This plate closes the top of a small quadcopter's arm joint and is the floor of its electronics bay; 3,000 are needed a year. All positions are x aft and y sideways, in mm, from one datum on the centreline. M2 arm screws come up from below and must find threads here, at (-35.9, ±18.0), (-36.5, ±7.9), (-3.6, ±20.4) and (-18.8, ±13.5). M2 screws also pass at (-30, ±10) and (-10, ±10) for the boards, at (15.25, ±12.75) and (40.75, ±12.75) for a video unit, and at (-44, ±12), (4, ±12) and (56, ±10.3) for standoffs. A four-way JST SH plug must pass near (9, 8.5). A crash pushes up with 510 N at a front arm's outer screw and pulls down with 430 N at its inner one. It flies outdoors, and every gram counts.

The crash load sets the material. A front arm bears on the edge of its lug, 3.2 mm beyond the outer screw. Taken wholly there, 510 N gives 1,630 N mm on a section at least 5.4 mm wide and 2 mm thick, or up to 450 MPa. 7075-T6 yields near 500, so a softer aluminium is out and the margin is thin.

Two millimetres of aluminium holds only five M2 threads. The eight arm holes are therefore 3.2 mm, for knurled steel press nuts whose flanges sit on top and take the pull. The other fourteen holes are plain, 2.2 mm.

The plate is routed flat, with all holes and windows from one side. The outline reaches out only where an arm or a screw needs it and draws in between. Three windows on the centreline save weight. A slot of 3.4 x 6.5 mm passes the plug. The upper outside edge has a 0.3 mm chamfer, and the plate is black anodised.

The part in build123d (millimetres):

```python
"""Deck."""

import math
from build123d import *

PLATE = 2
EDGE_BREAK = 0.3
M2_CLEAR = 2.2
PRESS_NUT_D = 3.2
MOTOR_X, MOTOR_Y = 50, 67
FRONT_ARM = {"x": -MOTOR_X, "angle": 106, "screws": [(-51, 0), (-60.5, 3.3)], "sleeve": -33.5}  # roots
REAR_ARM = {"x": MOTOR_X, "angle": 41, "screws": [(-71, 0), (-87, 4.8)], "sleeve": -46}
FRONT_POST, MID_POST, REAR_POST = (-44, 12), (4, 12), (56, 10.3)
STACK_X, STACK_PITCH = -20, 20              # 20 x 20 mm mini stack
AIR_X = 28
AIR_PITCH = 25.5
DECK_NOSE = [(-47.2, 15, 3), (-42, 17, 4)]
DECK_TAIL = [(2.5, 18.4, 2), (4.5, 15.8, 3), (7, 15.8, 2), (10.5, 18.7), (17.8, 18.7), (21, 16), (35, 16), (39, 18.7), (45.5, 18.7), (48.5, 15.7), (59, 13.8, 2)]
DECK_WINDOWS = [[(-27, 3), (-24, 6), (-16, 6), (-13, 3)], [(-5, 4), (-3, 7), (0.5, 7), (0.5, 4)], [(43, 3), (45, 7), (51, 7), (51, 3)]]
RECEIVER_WAY, WAY_L, WAY_W = (9, 8.5), 6.5, 3.4  # passes a four-way JST SH plug


def both(half):
    """The whole of an outline that is symmetric about its first axis."""
    return [*half, *[(x, -y, *r) for x, y, *r in reversed(half) if y]]


def pair(x, y):
    return [(x, y), (x, -y)]


def square(x, pitch):
    return [(x + i * pitch / 2, j * pitch / 2) for i in (-1, 1) for j in (-1, 1)]


def shape(points, radius=0.0):
    """A face through the points. Each corner is rounded by its own radius, or else by the given one, as far as its sides allow."""
    corners = []
    for before, here, after in zip(points[-1:] + points[:-1], points, points[1:] + points[:1]):
        p = Vector(here[:2])
        a, b = Vector(before[:2]) - p, Vector(after[:2]) - p
        half = math.radians(a.get_angle(b)) / 2
        run = min((here[2] if len(here) > 2 else radius) / math.tan(half), 0.48 * a.length, 0.48 * b.length)
        if run < 0.02:
            corners.append([p])
            continue
        a, b = a.normalized(), b.normalized()
        corners.append([p + a * run, p + (a + b).normalized() * run * (1 - math.sin(half)) / math.cos(half), p + b * run])
    edges = [Edge.make_three_point_arc(*c) for c in corners if len(c) == 3]
    edges += [Edge.make_line(c[-1], d[0]) for c, d in zip(corners, corners[1:] + corners[:1])]
    face = Face(Wire(edges))
    return face if face.normal_at().Z > 0 else -face


def arm_place(arm, side=1, z=0):
    return Location((arm["x"], side * MOTOR_Y, z), (0, 0, side * arm["angle"]))


def on_arm(arm, u, v, *radius):
    """A point of the right arm in the frame's plan."""
    p = (arm_place(arm) * Location((u, v))).position
    return (p.X, p.Y, *radius)


def lug(arm, reach, half, flare):
    """Where a plate reaches out along an arm, past its outer screw."""
    u = arm["screws"][0][0]
    return [on_arm(arm, u + reach - flare, half + 0.3, 6), on_arm(arm, u + reach, half, 2.5), on_arm(arm, u + reach, -half, 2.5), on_arm(arm, u + reach - flare, -half - 0.3, 6)]


ARM_SCREWS = [p for arm in (FRONT_ARM, REAR_ARM) for s in arm["screws"] for p in pair(*on_arm(arm, *s))]
STACK_SCREWS = square(STACK_X, STACK_PITCH)
AIR_SCREWS = square(AIR_X, AIR_PITCH)
LONG_POSTS = pair(*FRONT_POST) + pair(*MID_POST)
REAR_POSTS = pair(*REAR_POST)


def rim(builder, *ends):
    """The outer edges of a flat piece's lowest (0) or highest (-1) face."""
    return [edge for end in ends for edge in builder.faces().sort_by(Axis.Z)[end].outer_wire().edges()]


with BuildPart() as deck:
    with BuildSketch():
        add(shape(both([*DECK_NOSE, *lug(FRONT_ARM, 3.2, 4.3, 4)[1:3], (-30.5, 17.5, 4), (-14, 17.5, 4), *lug(REAR_ARM, 3.8, 4.3, 4)[1:3], *DECK_TAIL]), 1.2))
        for window in DECK_WINDOWS:
            add(shape(both(window), 1.5), mode=Mode.SUBTRACT)
        with Locations(RECEIVER_WAY):
            RectangleRounded(WAY_W, WAY_L, 1.2, mode=Mode.SUBTRACT)
    extrude(amount=PLATE)
    chamfer(rim(deck, -1), EDGE_BREAK)
    with Locations(*STACK_SCREWS, *AIR_SCREWS, *LONG_POSTS, *REAR_POSTS):
        Hole(M2_CLEAR / 2)
    with Locations(*ARM_SCREWS):
        Hole(PRESS_NUT_D / 2)

result = deck.part
```
